- Front half of the sheet skin round a robot's control cabinet; it carries no load from the arm.
- Datum: cabinet centre and ground, mm. Outline 524 × 780, outer corner radius 38, height 237 to 665.
- Rear half: the same wrap turned by half a turn. They are welded together at (−262, 350) and (262, −350).
- A flat rim is welded on top, and a foam-edged floor steadies the bottom.
- Left side: a lift-off panel, 662 × 362, lower edge at 290, centred at y 0, flush. A jamb welded behind frames it.
- Right front corner: a cup with a 52 mm mouth for a stop button, its axis at 45° and height 597.
- Front: a sounder sits inside at x 111, height 365, with a 34 mm mouth.
- Splashes, wiping, knocks.
- 150 a year.

As a skin without load, the shell is 1.5 mm DC01, laser-cut flat and rolled at two corners. It wraps the left side, the front and a short piece of the right side. Each weld then lies 2 mm past a corner's curve, on flat sheet.

The panel opening is 664 × 364 mm. It takes most of the left side and leaves only 11 mm of sheet above and 18 mm beside the rear weld. Alone that would be floppy, so the shell relies on the rim and the jamb being welded in before it is handled.

The stop button's opening is cut square to the sheet, shaped so that it becomes nearly round once the corner is rolled: 52 mm high and 49 mm wide. At either side the sheet covers the cup's mouth by about 2.5 mm, which still leaves 5 mm beside the button's 36 mm head.

For the sounder, 37 holes of 2 mm in three rings and a centre let the tone out within a 32 mm circle and keep most splashes off.

The model, in build123d:

```python
"""Front shell."""

import math
from functools import cache
from build123d import *

def polar(r, angle):
    return r * math.cos(math.radians(angle)), r * math.sin(math.radians(angle))


def circle_of(d, count, start=None):
    """Points of a bolt circle, which straddle the x axis unless a start angle is given."""
    return [polar(d / 2, (180 / count if start is None else start) + 360 * k / count) for k in range(count)]


def corners(x, y):
    return [(-x, -y), (x, -y), (x, y), (-x, y)]


WIDTH, LENGTH, CORNER_R, SKIN, WRAP_LAP = 524, 780, 38, 1.5, 2
SIDE, END = WIDTH / 2, LENGTH / 2
CABINET_Z = 237
DECK_Z = 667
STOP_Z = 597
STOP_WELL_D = 52
STOP_WELL_DEPTH = 31
PANEL_HOLE = 22.3
PANEL_Y, PANEL_Z0, PANEL_Z1 = 332, 290, 654  # lift-off panel in the left side
SOUNDER_AT = (111, 365)
SOUND_PITCH = 5
SOUND_HOLE = 2
SOUND_RINGS = 3
RESET_AT = (150, STOP_Z)
RIM_T = 2
FRAME_TOP = DECK_Z - RIM_T
FAN_Z = 560
FAN_PITCH = 82.5
CLEAR = {2: 2.4, 2.5: 2.9, 3: 3.4, 4: 4.5, 5: 5.5, 6: 6.6, 8: 9}
UP = (0, 0, 1)


def brick(x0, x1, y0, y1, z0, z1, mode=Mode.ADD):
    with Locations(((x0 + x1) / 2, (y0 + y1) / 2, (z0 + z1) / 2)):
        Box(abs(x1 - x0), abs(y1 - y0), abs(z1 - z0), mode=mode)


def strip(path, radius, thickness):
    """The section of a bent sheet: its outer face runs through the path, turning left at that radius."""
    with BuildSketch(mode=Mode.PRIVATE) as sketch:
        with BuildLine():
            ways = [(Vector(b) - Vector(a)).normalized().rotate(Axis.Z, 90) for a, b in zip(path, path[1:])]
            inner = [Vector(p) + (u + v) * (thickness / (1 + u.dot(v))) for p, u, v in zip(path, ways[:1] + ways, ways + ways[-1:])]
            FilletPolyline(*path, radius=radius)
            FilletPolyline(*inner, radius=radius - thickness)
            Line(path[0], inner[0])
            Line(path[-1], inner[-1])
        make_face()
    return sketch.sketch


def half_wrap(out=0):
    """The path of a panel over the left side, two corners and the front. Half a turn gives its twin."""
    return [(-SIDE - out, END - CORNER_R - WRAP_LAP), (-SIDE - out, -END - out), (SIDE + out, -END - out), (SIDE + out, -END + CORNER_R + WRAP_LAP)]


STOP_SEAT = Plane((SIDE - CORNER_R, CORNER_R - END, STOP_Z), x_dir=UP, z_dir=(1, -1, 0))
FAN_SCREWS = corners(FAN_PITCH / 2, FAN_PITCH / 2)


@cache
def make_shell(front=True):
    with BuildPart() as shell:
        extrude(Pos(0, 0, CABINET_Z) * strip(half_wrap(), CORNER_R, SKIN), FRAME_TOP - CABINET_Z, dir=UP)
        for distance in (CORNER_R / 2, CORNER_R + 2):  # the stop button's well, cut square to the sheet
            with BuildSketch(STOP_SEAT.offset(distance)):
                with BuildLine():
                    Spline(*[(u, v * distance / STOP_WELL_DEPTH) for u, v in circle_of(STOP_WELL_D, 24, 0)], periodic=True)
                make_face()
        loft(ruled=True, mode=Mode.SUBTRACT)
        if front:
            brick(-SIDE - 1, -SIDE + 5, -PANEL_Y, PANEL_Y, PANEL_Z0, PANEL_Z1, Mode.SUBTRACT)
            with BuildSketch(Plane.XZ.offset(END)):  # the sounder's holes
                with Locations(SOUNDER_AT):
                    for ring in range(SOUND_RINGS + 1):
                        with PolarLocations(ring * SOUND_PITCH, max(1, 6 * ring)):
                            Circle(SOUND_HOLE / 2)
            extrude(amount=-SKIN, mode=Mode.SUBTRACT)
        else:  # the rear half, drawn before its half turn, which brings the reset button and the fan's outlet to the back and the fan's inlet to the right side
            with BuildSketch(Plane.XZ.offset(END)):
                with Locations(RESET_AT):
                    Circle(PANEL_HOLE / 2)
                with Locations((0, FAN_Z)):
                    with GridLocations(0, 10, 1, 7):
                        SlotOverall(72, 5)
                    with Locations(*FAN_SCREWS):
                        Circle(CLEAR[4] / 2)
            extrude(amount=-SKIN, mode=Mode.SUBTRACT)
            with BuildSketch(Plane.YZ.offset(-SIDE)):
                with Locations((0, 350)):
                    with GridLocations(90, 10, 3, 4):
                        SlotOverall(72, 5)
            extrude(amount=SKIN, mode=Mode.SUBTRACT)
    return shell.part


result = make_shell()
```
